- Keeps rain and dirt out round a flush filler flap in a vehicle's engine deck.
- The opening is 260 by 240 mm with 30 mm corners, in a deck 12.7 thick. Its edge is the datum.
- The flap is 9.5 thick, flush on top, with a 3 mm gap all round.
- A steel rim under the deck reaches 25 mm in from the datum. The seal closes on it.
- The lock's barrel, 17 in diameter, passes down 46 mm from the free edge.
- The flap is pulled shut by hand with a quarter-turn lock.
- Warm deck, washing water, the odd splash of fuel.
- 15 a year.

Between flap and rim there is 12.7 - 9.5 = 3.2 mm. A foam strip 4.5 thick is squeezed by about 30 per cent there, enough to seal and still soft enough for a hand lock.

I cut it as one closed frame, because a strip bent round the corners would leave a joint to leak. Its outer edge lies 6 mm inside the opening, 3 in from the flap's own edge, so it cannot catch in the gap. At 16 mm wide it ends 22 mm in, still fully on the rim and 15 clear of the lock's barrel.

That makes 248 by 228 outside. Fifteen a year do not pay for a cutting die, so it is cut from sheet with a knife, round a template. The sheet is soft closed-cell foam of nitrile rubber and PVC: open cells would soak up water, and EPDM swells in fuel. It must not go on the laser, where PVC gives off hydrogen chloride. It is glued to the flap, where it lifts clear of spilled fuel; what stays on the rim wets it only when the flap is shut, and this foam bears that.

The model, in CadQuery:

```python
"""Fuel flap seal. The origin is the middle of the opening, not its edge; z = 0 is the face that meets the rim, and z points up to the flap."""

import cadquery as cq

SEAM = 3
STRIP = (16, 4.5)
FUEL_FLAP = (260, 240, 30)


def plate(t, length, width, r):
    """A flat piece on z = 0."""
    return cq.Workplane("XY").rect(length, width).extrude(t).edges("|Z").fillet(r)


def inset(opening, by):
    """An opening (length, width, corner radius), drawn in all round."""
    return opening[0] - 2 * by, opening[1] - 2 * by, max(opening[2] - by, 8)


def border(t, opening, outer, inner):
    """A flat frame that lies between two insets of an opening."""
    return plate(t, *inset(opening, outer)).cut(plate(t, *inset(opening, inner)))


opening = FUEL_FLAP

result = border(STRIP[1], opening, 2 * SEAM, 2 * SEAM + STRIP[0])
```
